The robot's head is a clear disc that holds out a business card, and this piece carries it from the end of the arm. We make one a year. Visitors' fingers reach it.

Take the axis of the arm's last bar as datum. That bar is an 8 mm square steel tube with 1 mm walls and 1 mm corner radii; its other end is closed. The piece is welded across its open end and runs off at 40° to the tube's flats. The disc is held by two M3 screws on the piece's centre line, 46 and 56 mm from the datum axis. They come from the disc's side and reach 5.2 mm into the piece.

A visitor may tug the disc's centre with 5 N. That centre is 65 mm along the piece and 39 mm to one side, in the piece's own plane.

Two threads and a weld call for solid steel, so the finger is laser-cut from 8 mm mild steel plate. It is 8 mm wide and ends 62 mm from the axis, 6 mm beyond the last screw. Both M3 holes are tapped through, so the screws' 5.2 mm have full thread.

Because it leaves the tube at 40°, an 8 mm strip would let the tube's corners stick out. They measure 10.5 mm across, so the root is an 11 mm round boss that covers them and gives the weld a seat.

The boss closes the tube, and hot gas would blow through the weld. A 3 mm hole in its centre lets it out.

The tug bends the root with 5 × 76 = 380 N mm, or 380 / 85 = 4.5 MPa. Tumbling rounds the edges for visitors' fingers; paint follows the welding.

The part in CadQuery (millimetres):

```python
"""Finger."""

import cadquery as cq

ROD = 8
ROD_CORNER = 1
VENT_D = 3
FINGER_TO, FINGER_BOSS, EAR_HOLES = 62, 11, (46, 56)

EARS = [(0, h) for h in EAR_HOLES]

finger = (
    cq.Workplane("XY")
    .center(0, FINGER_TO / 2)
    .rect(ROD, FINGER_TO)
    .extrude(ROD)
    .edges("|Z")
    .edges(">Y")
    .fillet(ROD_CORNER)
    .union(cq.Workplane("XY").circle(FINGER_BOSS / 2).extrude(ROD))
)

finger = (
    finger.faces(">Z")
    .workplane(origin=(0, 0, ROD))
    .pushPoints(EARS)
    .hole(3)
    .faces(">Z")
    .workplane(origin=(0, 0, ROD))
    .hole(VENT_D)
)

result = finger
```
